This sliding floor carries everything in a one-unit fibre splice box, 10,000 a year, indoors. Depths are from the housing's rear edge, heights from its ledges. The housing is 250 mm deep and gives a passage 430.6 mm wide and 40.6 high, over ledges 411 mm apart. Along its rear edge a 1.2 mm lip hangs from the top, down to height 32.8, but only to 35.8 over the cable entries. Bolted to the floor are a tray stack (M4 at the middle, depth 128, with 3.6 mm sockets 42 mm apart), two spools (M3 at ±97, depths 104 and 152), a front plate from below (M3 at ±48 and ±186, depth 240), two cable-entry plates (M4 at ±131, depth 27.2) and an earth lead (M4). The entry plates also take M3 screws through a rear wall, at ±73 and ±189, height 20.8, and need 106 mm clear between. Inside each side, at height 20.3, lies a sprung stop: M3 stud at depth 14, 3 mm peg at 27, nose 4 mm high at 52 to 66, finger pressure at 98. At least 16 drop cables of 3 mm enter mid-rear, and cables need tying points.

One sheet of 1.2 mm DC01 makes floor, sides and rear wall. It is punched and formed on a turret, folded and powder coated. The sides are nearly 40 mm high, so they steer in the passage and keep fibres in, and they turn in by 8 mm at the top. Clearances are 0.7 mm at each side and 0.75 mm above, before paint.

The entry windows run down through the rear bend, so the entry plates can reach the floor. Between them a 90 mm tongue has 20 holes of 4 mm. It hangs on three 1.3 mm webs, so it can be broken out for a wider opening.

Each side has a 17 by 7 mm window for the stop's nose and a 28 by 22 mm one for a finger.

Forming replaces loose parts where it can: six lanced bridges take cable ties, and two half-sheared pegs, 0.7 mm high, locate the trays. Trays, spools, entry plates and the earth lead go on clinch studs, flush underneath. All of these stand well inside the ledges, so the floor slides freely.

The model, in CadQuery:

```python
"""Drawer. Origin: middle of the housing's rear edge, level with the underside of the ledges; y runs to the front.
The brief counts heights from the top of the ledges, so z here is 1.2 more."""

import cadquery as cq

T = 1.2
CORNER_R, RELIEF = 2, 3
M3 = 3
M4 = 4
M3_CLEAR = 3.4
HEIGHT = 43
MID_Z = HEIGHT / 2
LEDGE = 11
FLOOR_Z = 2 * T
DRAWER_X = 214.6
DRAWER_FRONT = 249
SIDE_Z, SIDE_RETURN = HEIGHT - T - 0.75, 8  # channel sides that run between ledges and top, and wall in the fibres
WALL_Y, WALL_X = 4, 214
WALL_Z = 39.5  # top of the rear wall and entry plates, behind the lip
NOTCH_X, NOTCH_Z, ROUND_NOTCH, ROUND_NOTCH_Z = 208, 21, 7, 12
WINDOW_X, WINDOW_W = 131, 106
TONGUE_W, TONGUE_Z0, TONGUE_Z1, TONGUE_GAP, TONGUE_SLOT, TONGUE_WEB = 90, 3.8, 23.5, 5, 3.5, 1.3
DROP_D, DROP_Z, DROP_PITCH, DROP_COUNT = 4, 11.5, (9, 8), (10, 2)
TIE, TIE_X, TIE_YS = (18, 4, 3), 174, (66, 132)  # lanced tie bridges (l, w, h)
DROP_TIE_X, DROP_TIE_Y = 62, 36  # tie bridges that relieve the drop cables
EARTH_AT = (72, 20)  # M4 stud on a bare pad, for the lead to the rack's earth bar
LATCH_Y = 14
NOSE_AT = 52
NOSE_L = 14
NOSE_W = 4
NOSE_PLAY = 1.5
LATCH_PEG_AT = 13
FINGER, FINGER_Y = (28, 22), 98
SLOT_W = NOSE_W + 2 * NOSE_PLAY
SLOT_Y0 = LATCH_Y + NOSE_AT - NOSE_L - NOSE_PLAY
NOSE_WINDOW = NOSE_L + 2 * NOSE_PLAY
ENTRY_SCREW_PITCH, ENTRY_SCREW_Z = 116, 22
ENTRY_STUD_Y = 22
ENTRY_HOLE = 4.5
ENTRY_Y = WALL_Y + T
FOOT_STUD_Y, FOOT_STUD_XS = 240, (-186, -48, 48, 186)
TRAY_Y = 128
PEG_D = 3
PEG_PITCH = 42
HALFSHEAR_H = 0.7
SPOOL_X = 86
SPOOL_STUDS = [(11, -24), (11, 24)]
SIDES = (-1, 1)
ENTRY_SCREW_XS = [s * WINDOW_X + k * ENTRY_SCREW_PITCH / 2 for s in SIDES for k in SIDES]
SPOOL_STUD_PLACES = [(s * (SPOOL_X + x), TRAY_Y + y) for s in SIDES for x, y in SPOOL_STUDS]
ENTRY_STUD_PLACES = [(s * WINDOW_X, ENTRY_Y + ENTRY_STUD_Y) for s in SIDES]
TONGUE_SLOT_L = (TONGUE_W - 3 * TONGUE_WEB) / 2


def hump(length, width, height):
    """A lanced bridge is this shape, less the same shape one thickness lower."""
    return (
        cq.Workplane("XZ")
        .polyline([(-length / 2, 0), (length / 2, 0), (length / 2 - height, height), (height - length / 2, height)])
        .close()
        .extrude(width / 2, both=True)
    )


# Floor with channel sides, then the rear wall, with corner reliefs
root = WALL_Y + RELIEF
depth = DRAWER_FRONT - root
inside = (
    cq.Workplane("XY", origin=(0, root, FLOOR_Z))
    .box(2 * (DRAWER_X - T), depth, SIDE_Z - T - FLOOR_Z, centered=(True, False, False))
    .edges("|Y")
    .fillet(T)
)
opening = cq.Workplane("XY", origin=(0, root, FLOOR_Z)).box(
    2 * (DRAWER_X - SIDE_RETURN), depth, HEIGHT, centered=(True, False, False)
)
drawer = (
    cq.Workplane("XY", origin=(0, root, T))
    .box(2 * DRAWER_X, depth, SIDE_Z - T, centered=(True, False, False))
    .edges("|Y")
    .fillet(2 * T)
    .cut(inside)
    .cut(opening)
)
drawer = drawer.edges("|Z").edges(">Z").edges(">Y").fillet(CORNER_R)
wall = (
    cq.Workplane("YZ")
    .moveTo(root, T)
    .lineTo(WALL_Y + 2 * T, T)
    .tangentArcPoint((WALL_Y, 3 * T), relative=False)
    .lineTo(WALL_Y, WALL_Z)
    .lineTo(ENTRY_Y, WALL_Z)
    .lineTo(ENTRY_Y, FLOOR_Z + T)
    .tangentArcPoint((ENTRY_Y + T, FLOOR_Z), relative=False)
    .lineTo(root, FLOOR_Z)
    .close()
    .extrude(WALL_X, both=True)
)
drawer = drawer.union(wall)

rear_cuts = (
    cq.Workplane("XZ", origin=(0, WALL_Y, 0))
    .moveTo(DRAWER_X, T)
    .rect(2 * RELIEF, 2 * RELIEF)
    .extrude(-RELIEF)
    # End notches
    .moveTo(NOTCH_X, NOTCH_Z)
    .rect(LEDGE, HEIGHT, centered=False)
    .extrude(-RELIEF)
    .moveTo(NOTCH_X + LEDGE, ROUND_NOTCH_Z)
    .slot2D(2 * LEDGE, ROUND_NOTCH)
    .extrude(-RELIEF)
    # Entry window, open at the top and cut through the bend
    .moveTo(WINDOW_X, MID_Z)
    .rect(WINDOW_W, HEIGHT)
    .extrude(-RELIEF)
    # Drop-cable tongue, left hanging on three webs
    .moveTo(TONGUE_W / 2, 0)
    .rect(TONGUE_GAP, TONGUE_Z1, centered=False)
    .extrude(-RELIEF)
    .moveTo(0, 0)
    .rect(TONGUE_W / 2, TONGUE_Z0, centered=False)
    .extrude(-RELIEF)
    .moveTo((TONGUE_WEB + TONGUE_SLOT_L) / 2, TONGUE_Z1 - TONGUE_SLOT / 2)
    .slot2D(TONGUE_SLOT_L, TONGUE_SLOT)
    .extrude(-RELIEF)
    .mirror("YZ", union=True)
)
drop_holes = (
    cq.Workplane("XZ", origin=(0, WALL_Y, DROP_Z))
    .rarray(*DROP_PITCH, *DROP_COUNT)
    .circle(DROP_D / 2)
    .extrude(-RELIEF)
)
entry_holes = (
    cq.Workplane("XZ", origin=(0, WALL_Y, 0))
    .pushPoints([(x, ENTRY_SCREW_Z) for x in ENTRY_SCREW_XS])
    .circle(ENTRY_HOLE / 2)
    .extrude(-RELIEF)
)
drawer = drawer.cut(rear_cuts).cut(drop_holes).cut(entry_holes)

# In each side: holes for the latch's stud and peg, and windows for its nose and for a finger
latch_cuts = (
    cq.Workplane("YZ")
    .moveTo(LATCH_Y, MID_Z)
    .circle(M3 / 2)
    .moveTo(LATCH_Y + LATCH_PEG_AT, MID_Z)
    .circle(M3_CLEAR / 2)
    .moveTo(SLOT_Y0 + NOSE_WINDOW / 2, MID_Z)
    .rect(NOSE_WINDOW, SLOT_W)
    .extrude(DRAWER_X, both=True)
)
finger_window = (
    cq.Workplane("YZ")
    .moveTo(FINGER_Y, MID_Z)
    .rect(*FINGER)
    .extrude(DRAWER_X, both=True)
    .edges("|X")
    .fillet(2 * CORNER_R)
)
drawer = drawer.cut(latch_cuts).cut(finger_window)

# Tie bridges, and half-sheared pegs that locate the lower tray
forms = (
    cq.Workplane("XY")
    .pushPoints([(s * PEG_PITCH / 2, TRAY_Y) for s in SIDES])
    .circle(PEG_D / 2)
    .extrude(HALFSHEAR_H)
)
tie = hump(*TIE)
for s in SIDES:
    forms = forms.union(tie.translate((s * DROP_TIE_X, DROP_TIE_Y, 0)))
    for y in TIE_YS:
        forms = forms.union(tie.rotate((0, 0, 0), (0, 0, 1), 90).translate((s * TIE_X, y, 0)))
drawer = drawer.union(forms.translate((0, 0, FLOOR_Z))).cut(forms.translate((0, 0, FLOOR_Z - T)))

# Holes for clinch studs, and for the front plate's studs
stud_holes = (
    cq.Workplane("XY")
    .pushPoints(SPOOL_STUD_PLACES)
    .circle(M3 / 2)
    .extrude(FLOOR_Z)
    .pushPoints([(0, TRAY_Y), EARTH_AT, *ENTRY_STUD_PLACES])
    .circle(M4 / 2)
    .extrude(FLOOR_Z)
    .pushPoints([(x, FOOT_STUD_Y) for x in FOOT_STUD_XS])
    .circle(M3_CLEAR / 2)
    .extrude(FLOOR_Z)
)
drawer = drawer.cut(stud_holes)

result = drawer
```
